A flexible ring seals 5 bar of adhesive, ink or solvent from the dry side of a dispensing valve. Ketones flush it.

Interfaces in mm, with the valve shut; the wet side is below:
- Inner gland: round a steel boss 4 across, between flat faces 1.4 apart. The faces are 6.8 (below) and 6.9 (above) across.
- Outer gland: inside a recess wall 12.6 across, between faces also 1.4 apart and level with the inner ones. A lip 9.8 across and 0.3 high stands on the lower face.
- The inner gland rises 0.6 and returns, up to 400 times a minute. 5 million strokes are hoped for.
- Above, a 30 degree cone starts 10.8 across and rises toward the rod.
- Steel sets both gland heights, so the ring alone decides its squeeze.

Needed: 2,000 a year.

Ketones and acrylates rule out common rubbers, so the ring is perfluoro rubber (FFKM, not plain FKM, which ketones swell), 75 Shore A, compression moulded and post-cured. Both beads are 1.75 mm high. In 1.4 mm glands that is a squeeze of a fifth. Their height must hold ±0.1 mm, because nothing else adjusts it.

Rubber doesn't shrink in volume, so each bead's back leans 0.6 mm away from its gland's wall and leaves room to spread. The rounded feet lie about 0.12 mm off the walls and centre the ring.

The web is 0.8 mm thick, about the least that moulds well. It runs level with the flat back, so it arches over the wet side from foot to foot, and 0.8 mm fillets join it to the beads. The arch lets beads and web share the 0.6 mm of lift. Life in the real liquids has to be tested.

The model, in CadQuery:

```python
"""Diaphragm."""

import cadquery as cq

EDGE = 0.3  # broken edges
BEAD_W, BEAD_ROOT = 0.8, 1.3  # each bead's reach from its gland's wall, at its foot and at the web
BEAD_ROOM = 0.6  # each bead leans this far off the wall, which leaves room for its squeeze
BEAD_T = 1.75
WEB, WEB_ROUND = 0.8, 0.8  # arches from bead to bead, and its fillets
GLAND_D, BOSS_D = 12.6, 4  # the glands' walls: a recess in the cylinder and a boss on the rod, whose heights fix the squeeze

inner, outer, back, foot = BOSS_D / 2, GLAND_D / 2, BEAD_T / 2, -BEAD_T / 2

diaphragm = (
    cq.Workplane("XZ")
    .polyline([
        (inner + BEAD_ROOM, back), (inner, foot), (inner + BEAD_W, foot),
        (inner + BEAD_ROOT, back - WEB), (outer - BEAD_ROOT, back - WEB),
        (outer - BEAD_W, foot), (outer, foot), (outer - BEAD_ROOM, back),
    ])
    .close()
    .revolve(360, (0, 0, 0), (0, 1, 0))
)
diaphragm = (
    diaphragm.edges("%CIRCLE")
    .filter(lambda e: abs(e.Center().z - (back - WEB)) < 1e-3)
    .fillet(WEB_ROUND)
)
diaphragm = diaphragm.edges("%CIRCLE and (<Z or >Z)").fillet(EDGE)

result = diaphragm
```
